The tool platform of a rope robot is an open box frame with solid corner cubes of 30 mm. Design its upright bars; eight a year are needed.

The corner cubes above and below face each other 140 mm apart. At each end, one M5 screw comes through a 4 mm wall in the cube, on the bar's axis, and reaches 12 mm beyond the cube's face. The bar should be flush with the cubes on all sides.

Ropes pull at the corners, normally with less than 50 N. If a winch stalls, one corner may be pulled sideways with 600 N. The platform hangs from its ropes, so keep it light. Tools are clamped to the frame from outside.

A closed 30 × 30 mm extrusion is flush with the cubes and needs only sawing and tapping. It has four chambers inside 2 mm outer walls, and diagonal webs that lead to a screw port in the middle. About half of the section is metal.

The bar is sawn to 140 mm. The port, 4.2 mm as extruded, is tapped M5 for 14 mm at both ends, so the screws can go in their full 12 mm.

In a stall, 600 N moves one end sideways while both ends stay square. That bends the bar with 600 × 70 = 42 N m. The outer walls alone have a modulus of 1,960 mm³, so the stress is 21 MPa. At the joint, 42 N m over half the width, 15 mm, pulls the screw with 2.8 kN, well within an M5.

The part in build123d (millimetres):

```python
"""Cube post."""

from build123d import *

CUBE, BAR = (230, 230, 200), 30
CORE = {3: 2.5, 4: 3.3, 5: 4.2, 6: 5.0, 8: 6.8, 10: 8.5, 12: 10.2}
DOWN = (Align.CENTER, Align.CENTER, Align.MAX)


def facing(origin, normal, x_dir=None):
    """A place whose z points along normal."""
    return Plane(origin, x_dir=x_dir, z_dir=normal).location


def hole(d, depth):
    Cylinder(d / 2, depth, align=DOWN, mode=Mode.SUBTRACT)


def bar_section():
    """A closed 30 x 30 extrusion with four chambers and a screw port."""
    with BuildSketch() as section:
        RectangleRounded(BAR, BAR, 1)
        Circle(CORE[5] / 2, mode=Mode.SUBTRACT)
        with PolarLocations(0, 4):
            Polygon((6, -4.2), (12, -10.2), (13, -10.2), (13, 10.2), (12, 10.2), (6, 4.2), align=None, mode=Mode.SUBTRACT)
    return section.sketch


length = CUBE[2] - 2 * BAR

with BuildPart() as bar:
    extrude(bar_section(), amount=length / 2, both=True)
    with Locations(*[facing((0, 0, way * length / 2), (0, 0, way)) for way in (1, -1)]):
        hole(5, 14)

result = bar.part
```
